- Holds a plastic guide down in the moving end of a 12 kV vacuum switch, and can be taken off again before the switch is cast into its pole.
- Datum: the cap's outer face, z = 0. That face is flat to 60 mm across, with a raised rim beyond.
- It fastens to a collar with an M42 × 1.5 outside thread from z = 3 to 10.
- The guide's flange is 39.5 mm across, with its top at z = 12. The clamping force must land there and not on the thin cap.
- A 30 mm stem slides through the middle and carries 1,250 A at 50 Hz. A braid clamp occupies it from z = 15 up with the contacts new and closed; as they wear, stem and clamp sink by up to 3 mm.
- The part is live, so its outside should have no sharp edges.
- It is tightened lightly, by hand, after all furnace work.
- Yearly need: 20,000.

This is a cap nut with little to carry, turned from brass tube and nickel plated. Brass cuts cleanly and is non-magnetic, so the alternating current in the stem does not heat it as it would a ring of magnetic steel.

The height comes from the guide. A top plate 1.5 mm thick bears on the flange at z = 12 and ends at 13.5, which is 1.5 mm below the braid clamp while the contacts are new. Wear of 3 mm would bring the clamp down to z = 12, so halfway through that wear it strikes the plate and keeps the contacts from closing. A thinner plate is no cure, as the guide itself reaches z = 12. So the clamp's designer is asked to move it 3 mm up the stem, to start at z = 18 on new contacts: full wear then brings it down to z = 15, still 1.5 mm above the plate. The stem ends at z = 53.5, which leaves 35.5 mm of it for the clamp. With a clamp left at z = 15, this boss must not be used. The foot stays 0.5 mm off the cap, so all the clamping force goes into the guide. The plate's 31 mm hole leaves 0.5 mm round the stem.

Some 6 mm of thread engages, four pitches, which is ample for a light clamp; thread lock secures it. A relief 3 mm wide lets the threading tool run out under the plate.

Outside, the boss is 51 mm across, with both edges rounded to R5 for the field. A straight band 6 mm high remains between them for a strap wrench, so it needs no flats or holes.

The part in build123d (millimetres):

```python
"""Boss. The cap nut, which only holds the guide down; it is run on lightly with a strap wrench.

Here z = 0 is its foot, 0.5 mm above the cap's outer face.
"""

from build123d import *

EDGE = 0.3
BOSS_D, BOSS_TOP_D, BOSS_FOOT_D, BOSS_H, BOSS_ROUND, BOSS_HOLE = 51, 47, 49, 13, 5, 31
BOSS_T = 1.5
BOSS_THREAD = 42
RELIEF_W = 3
BOSS_FOOT_H, BOSS_TOP_H = [(BOSS_ROUND ** 2 - (BOSS_ROUND - (BOSS_D - d) / 2) ** 2) ** 0.5 for d in (BOSS_FOOT_D, BOSS_TOP_D)]

outer, thread, ceiling = BOSS_D / 2, BOSS_THREAD / 2, BOSS_H - BOSS_T
with BuildPart() as boss:
    with BuildSketch(Plane.XZ):
        with BuildLine():
            RadiusArc((BOSS_FOOT_D / 2, 0), (outer, BOSS_FOOT_H), -BOSS_ROUND)
            Line((outer, BOSS_FOOT_H), (outer, BOSS_H - BOSS_TOP_H))
            RadiusArc((outer, BOSS_H - BOSS_TOP_H), (BOSS_TOP_D / 2, BOSS_H), -BOSS_ROUND)
            Polyline((BOSS_TOP_D / 2, BOSS_H), (BOSS_HOLE / 2, BOSS_H), (BOSS_HOLE / 2, ceiling), (thread + EDGE, ceiling),
                     (thread + EDGE, ceiling - RELIEF_W), (thread, ceiling - RELIEF_W), (thread, EDGE), (thread + EDGE, 0),
                     (BOSS_FOOT_D / 2, 0))
        make_face()
    revolve(axis=Axis.Z)

result = boss.part
```
